Design the upper lid of a 10 bar air cylinder. It also stops the piston at the top of its stroke. Take the lid's outer face as datum and measure downward.

With the valve shut, the piston's upper face lies 109 mm down. From there it must rise 80 mm and stop. A hub 120 mm in diameter stands 5 mm above that face.

The tube has a 298.5 mm bore and is 318.5 mm outside; the first 4 mm of its mouth is flared. Six M16 tie rods on a 342 mm circle hold the lid, with 27.4 mm washers on top. Air comes in from above through a 3/8 NPT connection and must reach the piston even when it rests against the lid.

Load: 70 kN, either as air pressure or as the piston pressing up. The air is dry; the outside stands in the weather. We build 300 a year.

The stop position settles the depth: 109 - 80 = 29 mm from outer face to inner face. The part is turned from S235 plate, with an 18 mm rim and an 11 mm spigot.

The hardest case is the piston pressing on the lid's inner land while the rods hold the rim. Across a diameter, 35,000 N x (109 - 51) mm / 29,500 mm³ gives about 70 MPa on average, less than a third of yield.

A pocket 122 mm wide and 6 mm deep clears the hub by 1 mm all round, so the broad face does the stopping. A ring-shaped recess, 4 mm deep, lies under the air port and feeds a wide area of the piston from the first moment.

The spigot is 0.2 mm smaller than the bore. Its O-ring groove begins 4.5 mm from the rim, just beyond the tube's flare. Paint protects the outside; the seal faces are masked.

The part in CadQuery (millimetres):

```python
"""Top cover."""

import math
import cadquery as cq

COVER_D = 370
TOP_RIM = 18
TOP_T = 29
BORE, SPIGOT_PLAY = 298.5, 0.2
RECESS_OUT, RECESS_IN, RECESS_DEPTH = 138, 100, 4  # radii and depth of the air spaces
PORT_D = 17.15
PORT_R = 125
TOP_PORT_ANGLE = 150
PORT_DRILL, PORT_THREAD_L = 14.75, 19.5  # to the taper tap's tip
ROD_PCD = 342
RODS = 6
ROD_HOLE = 17.5
EDGE = 0.3  # broken edges
COVER_GROOVE = (293, 4.5, 4.5)
HUB_D, HUB_H, HUB_PLAY = 120, 5, 1  # the hub carries the piston's bending, and enters a pocket of the top cover


def polar(r, angle):
    return r * math.cos(math.radians(angle)), r * math.sin(math.radians(angle))


TOP_PORT_XY = polar(PORT_R, TOP_PORT_ANGLE)


def band(inner_d, outer_d, z, height):
    return cq.Workplane("XY", origin=(0, 0, z)).circle(outer_d / 2).circle(inner_d / 2).extrude(height)


def make_cover(thickness, rim, port):
    """A cover with its outer face on z = 0 and its spigot up."""
    groove_d, groove_w, groove_at = COVER_GROOVE
    spigot_d = BORE - SPIGOT_PLAY
    spigot = cq.Workplane("XY").circle(spigot_d / 2).extrude(thickness).edges(">Z").chamfer(EDGE)
    return (
        cq.Workplane("XY")
        .circle(COVER_D / 2)
        .extrude(rim)
        .edges("%CIRCLE")
        .chamfer(EDGE)
        .union(spigot)
        .cut(band(groove_d, BORE, rim + groove_at, groove_w))
        .cut(band(2 * RECESS_IN, 2 * RECESS_OUT, thickness - RECESS_DEPTH, RECESS_DEPTH))
        .copyWorkplane(cq.Workplane("XY"))
        .polarArray(ROD_PCD / 2, 0, 360, RODS)
        .circle(ROD_HOLE / 2)
        .cutThruAll()
        .moveTo(*port)
        .circle(PORT_D / 2)
        .cutBlind(PORT_THREAD_L)
        .moveTo(*port)
        .circle(PORT_DRILL / 2)
        .cutBlind(thickness)
    )


cover = make_cover(TOP_T, TOP_RIM, (TOP_PORT_XY[0], -TOP_PORT_XY[1]))  # it is fitted spigot down
result = (
    cover.copyWorkplane(cq.Workplane("XY", origin=(0, 0, TOP_T)))
    .circle(HUB_D / 2 + HUB_PLAY)
    .cutBlind(-(HUB_H + HUB_PLAY))
)
```
